A moving bridge has to tow a cable chain that lies outside its right-hand guide. Design the piece that reaches from the bridge to the chain.

Datum: the inner of two M5 fixing screws under the bridge; x runs outward, y forward.

- Second fixing screw: x 50, y 0. The bridge's flat underside is above.
- Chain bracket, 95 mm wide: stands on the piece's upper face, two M5 screws at x 204 and 260, y 205.
- A support block fills the space from x 78 outward and back from y 7, at the same height. Stay clear.
- Two belt-clamp screws below, at x 102 and 138, y 73, must stay reachable with a hex key.

The chain pulls 70 N along y under braking and weighs 20 N on the piece. Paint mist is present. 60 a year.

Both the bridge's underside and the chain bracket meet the upper face, so one flat plate does the job without a bend. It is laser-cut from 6 mm S235, tapped and painted.

The plate steps forward round the support block, leaving 8 mm to the block's front, then widens toward the chain. The towing force acts 207 mm outboard of the screws' middle: 70 x 0.207 = 14.5 N m, or 290 N on each of the two screws, 50 mm apart. Each also takes half of the 70 N directly, which brings the outer one to 325 N. The chain's 20 N, about 290 mm away, bends the plate with 5.8 N m. Across some 70 mm of width at 6 mm thickness that is 14 MPa.

The chain's M5 holes are threaded in the plate, so its screws go in from above with no nuts. Two 6.5 mm holes let a key through to the belt-clamp screws. Inside and outside corners have 5 mm radii.

The model, in CadQuery:

```python
"""Outrigger. Tows the Y chain.

The origin is the middle of the bridge, on the plate's upper face; x runs outward, y backward and z up.
The brief's datum, the inner fixing screw, is at x 1140, y -33.
"""

import cadquery as cq

SIDES = (-1, 1)
CLEAR = {3: 3.4, 4: 4.5, 5: 5.5, 6: 6.6, 8: 9, 12: 13.5}
FRAME_X = 1250  # middle of the frame's side beam, which carries the guide
VENT = 6.5
PORTS = [(s * 33, z) for s in SIDES for z in (7, 60)]  # y and z of screws in the bridge's ends; the fixing screws share the first one's y
CLAMP_X = 106
CLAMP_HOLES = (0, 36)
Y_MODULE_X = FRAME_X + 10
OUTRIGGER_SCREWS = (1140, 1190)
CHANNEL_Y = PORTS[0][0]
OUTRIGGER_T = 6
CHAIN_HOLE = 30
WIDE_CHAIN, NARROW_CHAIN = 95, 64
CHAIN_HOLES = {WIDE_CHAIN: 56, NARROW_CHAIN: 28}
Y_CHAIN_X = FRAME_X + 122
Y_CHAIN_END = -268


near, far = OUTRIGGER_SCREWS[0] - 20, Y_CHAIN_X + WIDE_CHAIN / 2 + 4
neck, tip = OUTRIGGER_SCREWS[1] + 9, Y_CHAIN_END + 18
outrigger = (
    cq.Workplane("XY")
    .polyline([(near, -23), (near, -90), (far - 104, -170), (far - 104, tip), (far, tip), (far, -48), (neck, -48), (neck, -23)])
    .close()
    .extrude(-OUTRIGGER_T)
    .edges("|Z")
    .fillet(5)
    .pushPoints([(x, CHANNEL_Y) for x in OUTRIGGER_SCREWS])
    .hole(CLEAR[5])
    .pushPoints([(Y_MODULE_X + s * CLAMP_HOLES[1] / 2, -CLAMP_X) for s in SIDES])
    .hole(VENT)  # over the Y belt's clamp screws
    .pushPoints([(Y_CHAIN_X + s * CHAIN_HOLES[WIDE_CHAIN] / 2, Y_CHAIN_END + CHAIN_HOLE) for s in SIDES])
    .hole(5)
)

result = outrigger
```
